- Locates the spinning bell of a small drone motor in its two ball bearings.
- Datum: motor axis, z = 0 at the motor's mounting face.
- Bearings: 2 mm bore, inner rings 3.1 mm across, outermost faces at z = 10.6 and z = -0.6, centres 8.7 mm apart.
- Bell: aluminium, with a 3 mm bore from its roof at z = 12.2 up to z = 16.3. The shaft must set the bell's height.
- Below: a 0.2 mm washer and a DIN 6799 clip for a 1.5 mm groove, 0.4 thick, with 0.15 mm of end play. The arm gives 3 mm of depth under the motor.
- Loads: 3.9 N of lift, 60 N mm of bending in fast rolls. The bell drives the propeller directly, so almost no torque passes here.
- 35,000 rpm. 8,000 needed yearly.

Bending sizes this shaft, since the drive torque bypasses it. The bearings allow a 2 mm journal, where 60 N mm gives about 78 MPa. That is low, but a hard sideways blow on the propeller can still bend it, so I use 420 stainless, turned, hardened and ground.

The head steps up to 3.01 mm and presses into the bell over 3.6 mm of length. A 4 mm collar under it stops the press at z = 12.2 and so sets the bell's height without a gauge.

Below the collar a cone narrows to 3 mm at the upper bearing. It touches the 3.1 mm inner ring alone and stays off the shield.

The journal is 1.99 mm, a sliding fit, so the finished bell drops in by hand. The clip's groove is 0.45 mm wide and leaves the 0.15 mm of play. The end stops at z = -2.3, inside the arm's thickness.

The part in build123d (millimetres):

```python
"""Motor shaft."""

from build123d import *

TUBE_TOP = 10
BEARING_BORE = 2
BEARING_FLANGE_T = 0.6
BELL_ROOF_Z = 12.2
SHAFT_HEAD_D, SHAFT_PRESS, SHAFT_PLAY, SHAFT_TOP, SHAFT_END = 3, 0.01, 0.01, 15.8, -2.3  # the head is pressed with retaining compound into the bell's bore
COLLAR_D = 4
WASHER_T = 0.2
END_PLAY = 0.15
CLIP_GROOVE_D = 1.5
CLIP_T = 0.4
CLIP_GROOVE_W = 0.45
SHOULDER_Z = TUBE_TOP + BEARING_FLANGE_T
WASHER_Z = -BEARING_FLANGE_T - WASHER_T
GROOVE_Z = WASHER_Z - END_PLAY - CLIP_T
BREAK = 0.3


def turned(profile):
    """A solid about z from its half section (radius, height)."""
    with BuildPart(mode=Mode.PRIVATE) as piece:
        with BuildSketch(Plane.XZ) as section:
            Polygon(*profile, align=None)
        revolve(section.sketch, Axis.Z)
    return piece.part


JOURNAL_R, SHAFT_HEAD_R = (BEARING_BORE - SHAFT_PLAY) / 2, (SHAFT_HEAD_D + SHAFT_PRESS) / 2
COLLAR_Z = SHOULDER_Z + (COLLAR_D - SHAFT_HEAD_D) / 2  # a cone under the collar, so that it bears on the inner ring alone

with BuildPart() as shaft:
    add(turned([(0, SHAFT_END), (JOURNAL_R - BREAK, SHAFT_END), (JOURNAL_R, SHAFT_END + BREAK), (JOURNAL_R, SHOULDER_Z), (SHAFT_HEAD_D / 2, SHOULDER_Z),
                (COLLAR_D / 2, COLLAR_Z), (COLLAR_D / 2, BELL_ROOF_Z), (SHAFT_HEAD_R, BELL_ROOF_Z),
                (SHAFT_HEAD_R, SHAFT_TOP - BREAK), (SHAFT_HEAD_R - BREAK, SHAFT_TOP), (0, SHAFT_TOP)]))
    with BuildSketch(Plane.XY.offset(GROOVE_Z)):
        Circle(SHAFT_HEAD_R)
        Circle(CLIP_GROOVE_D / 2, mode=Mode.SUBTRACT)
    extrude(amount=CLIP_GROOVE_W, mode=Mode.SUBTRACT)

result = shaft.part
```
